Three of these gears share the load in a small joint drive, so 3,000 are needed a year.

- Sun: 12 teeth, module 0.4, 20°, shift +0.6, root circle 4.28 mm, centre 10.2 mm from the planet's.
- Ring gear: 84 internal teeth, tips on 34.83 mm, concentric with the sun.
- Pin: 4 mm, with a needle cage 4 x 7 x 7 whose needles run directly in the planet.
- Along the pin: 7.6 mm between two hardened washers, 8 mm across.
- The carrier leaves a 17 mm pocket round each planet.
- Backlash: 0.03 mm in each mesh.
- Load at stall: 413 N from the sun, 810 N on the pin. Speed on the pin: up to 885 rpm, both ways.
- Grease, -20 to +65 °C.

The bore is a needle raceway and the teeth carry 413 N on a small module, so both must be hard. 16MnCr5 is turned and hobbed soft, then case-hardened. Bore and end faces are ground afterwards, which removes the distortion where the needles and washers run.

With 37 teeth, the gear shares no factor with 12 or 84, so the same teeth don't keep meeting. A profile shift of about +0.54 brings it to the 10.2 mm centre distance. The tips are 15.92 mm across, 0.1 mm short of the sun's roots.

The teeth take the whole 7.5 mm width, which leaves 0.1 mm of end play. The bore is 7.02 mm, so the needles stay free on the pin, and 3.6 mm of metal remains under the tooth roots. The tooth ends are chamfered 0.15 mm to help the gears enter each other.

CAD program (FreeCAD, mm):

```python
"""Planet."""

import math
import FreeCAD as App
import Part
from FreeCAD import Vector

EDGE = 0.2
SUN_TEETH = 12
PIN_R = 10.2
PLANET_TEETH = 37
MODULE = 0.4
PRESSURE_ANGLE = 20
SUN_SHIFT, THINNING, ROOT_PLAY, TOOTH_LEAD = 0.6, 0.015, 0.1, 0.15
ALPHA = math.radians(PRESSURE_ANGLE)


def involute(angle):
    return math.tan(angle) - angle


def mesh_shift(teeth):
    """The shift that sets a pair PIN_R apart; teeth is their sum, or their difference inside a ring."""
    return (involute(math.acos(MODULE * teeth / 2 * math.cos(ALPHA) / PIN_R)) - involute(ALPHA)) * teeth / 2 / math.tan(ALPHA)


PLANET_SHIFT = mesh_shift(SUN_TEETH + PLANET_TEETH) - SUN_SHIFT
SUN_ROOT_D = MODULE * (SUN_TEETH - 2.5 + 2 * SUN_SHIFT)
PLANET_ROOT_D = MODULE * (PLANET_TEETH - 2.5 + 2 * PLANET_SHIFT)
PLANET_TIP_D = 2 * (PIN_R - ROOT_PLAY) - SUN_ROOT_D
PLANET_L = 7.5  # the teeth take its whole width
PLANET_BORE = 7.02  # 7 F6, which leaves the needles free on an m6 pin


def polar(r, angle):
    return Vector(r * math.cos(math.radians(angle)), r * math.sin(math.radians(angle)), 0)


def broken(corners):
    """The points of a closed section (r, z); a third number chamfers that corner."""
    points = []
    for before, here, after in zip(corners[-1:] + corners, corners, corners[1:] + corners[:1]):
        if len(here) == 2:
            points.append(here)
            continue
        for other in (before, after):
            share = here[2] / math.dist(here[:2], other[:2])
            points.append(tuple(here[k] + (other[k] - here[k]) * share for k in (0, 1)))
    return points


def section(corners):
    points = [Vector(r, 0, z) for r, z in broken(corners)]
    return Part.Face(Part.makePolygon(points + points[:1]))


def half_tooth(teeth, shift, thinning, r):
    """Half the angle of an involute tooth at radius r; below the base circle the flank is radial."""
    pitch_r, thick = MODULE * teeth / 2, MODULE * (math.pi / 2 + 2 * shift * math.tan(ALPHA)) - thinning
    return math.degrees(thick / 2 / pitch_r + involute(ALPHA) - involute(math.acos(min(pitch_r * math.cos(ALPHA) / r, 1))))


def toothed(teeth, shift, thinning, root_d, tip_d, first=0):
    """A spur gear's outline, with a tooth at the angle first."""
    root, tip = root_d / 2, tip_d / 2
    foot = max(root, MODULE * teeth / 2 * math.cos(ALPHA))
    flank = [(r, half_tooth(teeth, shift, thinning, r)) for r in (foot, 0.6 * foot + 0.4 * tip, tip)]
    foot_half, tip_half = flank[0][1], flank[2][1]
    edges = []
    for k in range(teeth):
        mid = first + k * 360 / teeth
        if foot > root:
            edges.append(Part.makeLine(polar(root, mid - foot_half), polar(foot, mid - foot_half)))
        edges.append(Part.Arc(*(polar(r, mid - half) for r, half in flank)).toShape())
        edges.append(Part.Arc(*(polar(tip, mid + side * tip_half) for side in (-1, 0, 1))).toShape())
        edges.append(Part.Arc(*(polar(r, mid + half) for r, half in reversed(flank))).toShape())
        if foot > root:
            edges.append(Part.makeLine(polar(foot, mid + foot_half), polar(root, mid + foot_half)))
        edges.append(Part.Arc(*(polar(root, mid + a) for a in (foot_half, 180 / teeth, 360 / teeth - foot_half))).toShape())
    return Part.Face(Part.Wire(edges))


half = section([(PLANET_BORE / 2, 0, EDGE), (PLANET_TIP_D / 2, 0, TOOTH_LEAD),
                (PLANET_TIP_D / 2, PLANET_L, TOOTH_LEAD), (PLANET_BORE / 2, PLANET_L, EDGE)])
# the seam of the turned blank lies in a gap between two teeth
half = half.rotated(Vector(0, 0, 0), Vector(0, 0, 1), 180 / PLANET_TEETH)
blank = half.revolve(Vector(0, 0, 0), Vector(0, 0, 1), 360)
teeth = toothed(PLANET_TEETH, PLANET_SHIFT, THINNING, PLANET_ROOT_D, PLANET_TIP_D + ROOT_PLAY)
planet = blank.common(teeth.extrude(Vector(0, 0, PLANET_L)))

result = planet
Part.show(result)
```
